- Joins a small robot's wheel to its gear motor's shaft, and sets how far out the wheel sits.
- Datum: the wheel's inner face, on the axle; outward is positive.
- Motor shaft: 3 mm, with a flat that leaves 2.5 mm; its tip is at −0.8 mm. The flat runs the full free length.
- Motor case: flat face at −9.2 mm, which must not be touched.
- Wheel: centring bore 6.3 mm across and 2.5 mm deep, and four 3.4 mm holes on a 19.56 mm circle.
- Owners also fit other wheels, with eight holes on that circle.
- Loads: 0.17 N m at motor stall; 30 N across the axle, 5 mm outside the datum, when someone leans on the robot.
- Dry rooms. The wheel comes off for service with hand tools.
- 40 a year.

The hub must run true on a thin shaft and stop the wheel at the right distance, so I turn it from 6061 bar and drill the flange in a jig.

The bore is reamed to 3.03 mm from the inner end and stops 0.8 mm short of the wheel's face, where a 2.7 mm drilling continues. The shaft's tip lands on that step, so nobody has to measure when fitting. The hub reaches 8.7 mm inward, which grips 7.9 mm of shaft and leaves 0.5 mm to the case.

An M3 set screw, halfway along the 12 mm boss, bears on the flat. A 6 mm pilot centres the wheel.

The 25.4 mm flange has all eight holes of the circle. Two opposite ones are tapped: screws held there stand in the wheel's holes and drive it, with 0.17 / 0.0196 = 9 N on each at stall. The other six are clear, for through bolts and other wheels.

The part in build123d (millimetres):

```python
"""Hub. The wheel lies on z = 0, and the motor shaft's tip stops at the end of the reamed bore."""

import math
from build123d import *

RING = 19.56
M3 = 3
CLEAR = 3.4
EDGE_BREAK = 0.3
WHEEL_X = 59.5
HUB_D, HUB_T = 25.4, 3
HUB_BOSS, HUB_BOSS_L = 12, 5.7
HUB_PILOT, HUB_PILOT_L, HUB_BORE, HUB_DRILL = 6, 2, 3.03, 2.7
GRUB_ANGLE = 135
MOTOR_SHAFT_L = 10
CASE_X = 50.3
CASE_WALL = 1.6
MOTOR_X = CASE_X - CASE_WALL
HUB_STOP = MOTOR_X + MOTOR_SHAFT_L - WHEEL_X  # the shaft's tip, from the hub's face
LOW = (Align.CENTER, Align.CENTER, Align.MIN)
HIGH = (Align.CENTER, Align.CENTER, Align.MAX)


def frame(origin, z, x):
    return Location(Plane(origin=origin, x_dir=x, z_dir=z))


def polar(r, angle):
    return r * math.cos(math.radians(angle)), r * math.sin(math.radians(angle))


FLANGE_HOLES = [polar(RING / 2, 45 + 90 * k) for k in range(4)]

with BuildPart() as hub:
    Cylinder(HUB_D / 2, HUB_T, align=HIGH)
    Cylinder(HUB_BOSS / 2, HUB_T + HUB_BOSS_L, align=HIGH)
    Cylinder(HUB_PILOT / 2, HUB_PILOT_L, align=LOW)
    Cylinder(HUB_DRILL / 2, 2 * HUB_D, mode=Mode.SUBTRACT)
    with Locations((0, 0, HUB_STOP)):
        Cylinder(HUB_BORE / 2, HUB_D, align=HIGH, mode=Mode.SUBTRACT)
    ends = hub.faces().filter_by(Plane.XY).sort_by(Axis.Z)
    chamfer([*ends[0].edges(), *ends[-1].outer_wire().edges()], EDGE_BREAK)
    with GridLocations(RING, 1, 2, 1):
        Hole(M3 / 2)
    with Locations((0, RING / 2), (0, -RING / 2), *FLANGE_HOLES):
        Hole(CLEAR / 2)
    with Locations(frame((0, 0, -HUB_T - HUB_BOSS_L / 2), (*polar(1, GRUB_ANGLE), 0), (0, 0, 1))):
        Cylinder(M3 / 2, HUB_BOSS, align=LOW, mode=Mode.SUBTRACT)

result = hub.part
```
